A robot's hollow foot is open underneath, and a loose turn of eleven cables lies inside it. This part closes the opening against scraps and coarse dust and keeps the cables off the floor; they rest on it with about 2 kg. Measured from the foot's centre and the floor, the opening is round with a radius of 256 mm. It runs on rearward as a duct 278 mm wide, to 272 mm behind the centre. Four bosses with M5 threads face down at height 12 mm, on a radius of 238 mm at 45° to the axes. Nothing may touch the floor, which can be damp. Yearly need: 400.

Only dust and a little cable weight act on this cover, so a flat sheet will do. I laser-cut it from 1.52 mm aluminium 5052, which stands a damp floor, and powder-coat it.

The outline is one piece: a disc of 252 mm radius with a tongue 270 mm wide that reaches 268 mm back into the duct. That leaves about 4 mm all round, enough for the rough cast edge of the opening. Fine dust can pass there, but scraps of cardboard can't.

Four 5.5 mm holes match the bosses. The sheet's underside then lies 10.5 mm above the floor. Button heads of 2.75 mm still clear the floor by 7.7 mm, so the sheet needs no countersinks or dished seats.

The model, in OpenSCAD:

```openscad
// Floor cover. The foot's centre is at x = y = 0, its rear toward -X; z = 0 is the sheet's underside, 10.48 mm above the floor.

$fn = 96;
eps = 1;

CLEAR_5 = 5.5;  // M5 screw: clearance hole
DUCT_X = -286;
DUCT_HALF = 146;
COVER_R = 252;
COVER_T = 1.52;
COVER_BOSS = [238, 4, 45];

// The places of a bolt circle [radius, count, first angle].
module circle_of(bolts) {
    for (k = [0 : bolts[1] - 1])
        rotate(bolts[2] + 360 * k / bolts[1])
            translate([bolts[0], 0])
                children();
}

module block_face(x0, x1, y0, y1, r = 0) {
    offset(r = r)
        offset(delta = -r)
            translate([x0, y0])
                square([x1 - x0, y1 - y0]);
}

module floor_cover_face() {
    circle(r = COVER_R, $fn = 720);
    block_face(DUCT_X + 18, -150, 11 - DUCT_HALF, DUCT_HALF - 11, 6);
}

difference() {
    linear_extrude(height = COVER_T)
        floor_cover_face();
    circle_of(COVER_BOSS)
        translate([0, 0, -eps])
            cylinder(d = CLEAR_5, h = COVER_T + 2 * eps);
}
```
